- Level-keeping lever at a robot's elbow; it links two rods and stops the rising forearm.
- Datum: elbow axis, outer face of the lower arm's head; x forward, y up, z outward.
- Rod pins: shank Ø25, grip 30, four M4 on Ø36, at (−250, 115) and (188, 115). Rod eyes reach z = 27; leave 3.
- Pivot: two taper bearings 40 × 68 × 19 from z = 33 and 59; seal 50 × 68 × 7 from z = 24; cap with six M4 on Ø81 at z = 89.
- Buffer, M8 stud: seat at (−102, 100, −77), facing forward, 17.4 kN.
- Pin loads: rear 10.9 kN, front 9.5 kN.
- The lower arm turns beside it, 33° back to 82° forward. Its head fills radius 115 up to z = 0, and a grease nipple on its rim reaches radius 118; its beam, 98 deep rearward, reaches z = 31 within 140 of the axis, outside radius 80 centred 10 rearward. Screw heads: radius 64, to z = 20; the flange under them: radius 67, to z = 10.
- 400 yearly.

Everything hangs on one hub, but the buffer sits 111 mm inboard of the lever's plate, on the far side of the arm's head. That overhang shapes the piece.

A horn reaches inward to the buffer. It is 64 × 40 at the root and tapers to 26 long at its end. Bending is 17.4 kN × 111 mm at the root, about 71 MPa, and the taper keeps it near 70 over most of the length. A rib and a pad on the inner face lead this moment to the hub. Both stay clear of the turning arm, and the pad lies 5 above the screw heads.

The plate is 22 thick, with two pockets 6 deep in its outer face. Round bosses, Ø50 and 30 long, hold the pins. The Ø100 hub is bored from both sides for the bearings, with a 7 mm shoulder between them.

Horn, rib, pad and hub in one piece mean a casting. It takes blows, so I choose ductile iron, in sand at this volume.

CAD program (CadQuery, mm):

```python
"""Bell crank. x and y are the brief's; z = 156 here is the brief's z = 0, the outer face of the lower arm's head."""

import math
import cadquery as cq

CRANK_REAR, CRANK_FRONT = (-250, 115), (188, 115)  # the rod pins, from the elbow
DRAFT = 1.2
STOCK = 3
LEAD_IN = 0.8
PRESS = 0.02
PITCH = {3: 0.5, 4: 0.7, 5: 0.8, 6: 1.0, 8: 1.25, 10: 1.5, 12: 1.75, 16: 2.0}
ELBOW_BEARING = (40, 68, 19)
ELBOW_BEARINGS_Z = (189, 215)
CRANK_Z, CRANK_HUB_R, CRANK_HUB_Z, CRANK_BOSS_R, CRANK_BOSS_Z = (190, 212), 50, (180, 245), 25, (186, 216)
CRANK = [(-256, 138, 5), (-256, 93, 5), (-150, 80, 210), (-36, -24, 5), (34, -18, 5), (104, 84, 130), (194, 93, 5), (194, 138, 5), (-25, 122, 2400)]
CRANK_POCKETS, CRANK_POCKET_DEEP = [[(-183, 118, 5), (-183, 96, 6), (-136, 78, 150), (-76, 32, 6), (-32, 66, 6), (-32, 110, 6)],
                                    [(10, 112, 6), (10, 68, 6), (52, 42, 6), (98, 94, 100), (140, 102, 5), (140, 117, 5)]], 6
ELBOW_CAP_BOLTS = (81, 6)
ELBOW_BUFFER_AT = (-102, 100, 79)
CRANK_HORN, CRANK_HORN_Y, CRANK_HORN_END = (64, 26), (84, 124), 64  # bears that buffer: its length at the root and at the end
CRANK_RIBS = [([(-120, 85), (-68, 86, 20), (-48, 99, 10), (-25, 99, 6), (-25, 71, 4), (26, 71, 10), (26, 126, 10), (-120, 126)], 160),
              ([(-46, 0), (-70, 22, 6), (-58, 52, 20), (-20, 84, 6), (24, 84, 10), (46, 30, 20), (40, 0)], 181)]
PIN_D = 25
PIN_BOLTS = (36, 4)
PIN_GRIP = 30


def polar(r, angle, centre=(0, 0)):
    return centre[0] + r * math.cos(math.radians(angle)), centre[1] + r * math.sin(math.radians(angle))


def outline(points, z=0, plane="XY"):
    """A closed outline through corners (x, y) or (x, y, radius)."""
    turn = sum(a[0] * b[1] - a[1] * b[0] for a, b in zip(points, points[1:] + points[:1]))
    if turn < 0:
        points = points[::-1]
    spots = [cq.Vector(p[0], p[1]) for p in points]
    sketch = cq.Workplane(plane, origin=(0, 0, z))
    for k, (here, point) in enumerate(zip(spots, points)):
        back = (spots[k - 1] - here).normalized()
        on = (spots[(k + 1) % len(spots)] - here).normalized()
        half = back.getAngle(on) / 2
        radius = point[2] if len(point) > 2 else 0
        run = radius / math.tan(half)
        start = here + back * run
        sketch = sketch.lineTo(start.x, start.y) if k else sketch.moveTo(start.x, start.y)
        if radius:
            middle = here + (back + on).normalized() * (radius / math.sin(half) - radius)
            end = here + on * run
            sketch = sketch.threePointArc((middle.x, middle.y), (end.x, end.y))
    return sketch.close()


def oblong(x0, x1, y0, y1, radius=0):
    return [(x0, y0, radius), (x1, y0, radius), (x1, y1, radius), (x0, y1, radius)]


def inset(points, wall):
    """An anticlockwise outline moved inward by a wall."""
    spots, moved = [cq.Vector(p[0], p[1]) for p in points], []
    for k, point in enumerate(points):
        a, b = (spots[k] - spots[k - 1]).normalized(), (spots[(k + 1) % len(spots)] - spots[k]).normalized()
        inward = cq.Vector(-a.y - b.y, a.x + b.x) * (1 / (1 + a.dot(b)))
        spot = spots[k] + inward * wall
        moved.append((spot.x, spot.y, max(point[2] - math.copysign(wall, a.cross(b).z), 2)))
    return moved


def slab(points, parting, end, edge=0, draft=DRAFT):
    """An outline carried from its parting to an end, up or down; it tapers away from the parting, and the edges of its end are rounded."""
    body = outline(points, parting).extrude(abs(end - parting), taper=draft)
    if edge:
        body = body.faces(">Z").edges().fillet(edge)
    return body if end > parting else body.mirror("XY", (0, 0, parting))


def spun(profile):
    """A profile of (radius, z) corners, revolved about Z."""
    return outline(profile, plane="XZ").revolve(360, (0, 0, 0), (0, 1, 0))


def slope(height):
    return height * math.tan(math.radians(DRAFT))


def boss(r, z0, z1, parting):
    """A round cast boss of radius r at the parting."""
    return spun([(0, z0), (r - slope(parting - z0), z0), (r, parting), (r - slope(z1 - parting), z1), (0, z1)])


def pad(r, z, high, centre=(0, 0)):
    """The stock above a round face."""
    return cq.Workplane("XY", origin=(*centre, z)).circle(r).extrude(high)


def tap_drill(d, pitch):
    return round(d - pitch + 0.001, 1)


def tap(d, depth):
    """The room of a tapped hole, with its mouth at the origin and z pointing out of the metal."""
    r, small, deep = d / 2, tap_drill(d, PITCH[d]) / 2, depth + 2 * PITCH[d]
    return spun([(0, 0.9), (0, -deep - small * math.tan(math.radians(20))), (small, -deep), (small, -depth), (r, -depth), (r, 0.9)])


def crank_horn():
    """It reaches past the lower arm's head to the forearm's root, so that the rising forearm is stopped without the upper rod."""
    (low, high), root, (x, _, z) = CRANK_HORN_Y, CRANK_Z[0], ELBOW_BUFFER_AT
    ends = [outline(oblong(x + slope(level - z) - long, x + slope(level - z), low + slope(root - level), high - slope(root - level), 2), level).val()
            for level, long in zip((root, CRANK_HORN_END), CRANK_HORN)]
    return cq.Workplane(obj=cq.Solid.makeLoft(ends, True))


def crank_body():
    back, front = CRANK_Z
    body = slab(CRANK, back, front, 3)
    for recess in CRANK_POCKETS:
        body = body.cut(slab(recess, front + 1, front - CRANK_POCKET_DEEP, draft=20))
    body = body.union(boss(CRANK_HUB_R, CRANK_HUB_Z[0] - STOCK, CRANK_HUB_Z[1] + STOCK, back))

    # The fillet at the foot of the hub
    r, radius = CRANK_HUB_R - slope(front - back), 8
    blend = spun([(0, front - 1), (r + radius + 1, front - 1), (r + radius + 1, front - 0.3), (r - 0.6, front + 0.3, radius - 1),
                  (r - 0.9, front + radius + 1), (0, front + radius + 1)])
    body = body.union(blend.intersect(outline(inset(CRANK, 4), back).extrude(front + 20 - back)))

    for pin in (CRANK_REAR, CRANK_FRONT):
        body = body.union(boss(CRANK_BOSS_R, CRANK_BOSS_Z[0] - STOCK, CRANK_BOSS_Z[1] + STOCK, back).translate((*pin, 0)))
    body = body.union(crank_horn())
    for rib, inner in CRANK_RIBS:
        body = body.union(slab(rib, back, inner, 2))
    return body


crank = crank_body()

# The hub: its faces, then the bearing seats, a press fit 0.02 under their outside, with lead-ins
back, front = CRANK_HUB_Z
crank = crank.cut(pad(CRANK_HUB_R + 2, back, -STOCK - 1)).cut(pad(CRANK_HUB_R + 2, front, STOCK + 1))
seat_r, shoulder_r = (ELBOW_BEARING[1] - PRESS) / 2, (ELBOW_BEARING[1] - 6) / 2
inner, outer = ELBOW_BEARINGS_Z[0] + ELBOW_BEARING[2], ELBOW_BEARINGS_Z[1]
crank = crank.cut(spun([(0, back), (seat_r + LEAD_IN, back), (seat_r, back + LEAD_IN), (seat_r, inner), (shoulder_r, inner),
                        (shoulder_r, outer), (seat_r, outer), (seat_r, front - LEAD_IN), (seat_r + LEAD_IN, front), (0, front)]))
for k in range(ELBOW_CAP_BOLTS[1]):
    spot = polar(ELBOW_CAP_BOLTS[0] / 2, 360 * k / ELBOW_CAP_BOLTS[1])
    crank = crank.cut(tap(4, 9).translate((*spot, front)))

# The rod pins
top = CRANK_BOSS_Z[1]
pin_seat = spun([(0, -PIN_GRIP - 1), (PIN_D / 2, -PIN_GRIP - 1), (PIN_D / 2, -LEAD_IN), (PIN_D / 2 + LEAD_IN, 0), (0, 0)])
for pin in (CRANK_REAR, CRANK_FRONT):
    crank = crank.cut(pad(CRANK_BOSS_R + 2, top, STOCK + 1, pin)).cut(pad(CRANK_BOSS_R + 2, top - PIN_GRIP, -STOCK - 0.5, pin))
    crank = crank.cut(pin_seat.translate((*pin, top)))
    for k in range(PIN_BOLTS[1]):
        spot = polar(PIN_BOLTS[0] / 2, 360 * k / PIN_BOLTS[1], pin)
        crank = crank.cut(tap(4, 9).translate((*spot, top)))

# The buffer's hole in the horn
ELBOW_PAD = cq.Location(cq.Plane(origin=ELBOW_BUFFER_AT, xDir=(0, 1, 0), normal=(1, 0, -slope(1))))
crank = crank.cut(cq.Workplane(obj=tap(8, 14).val().moved(ELBOW_PAD)))

result = crank
```
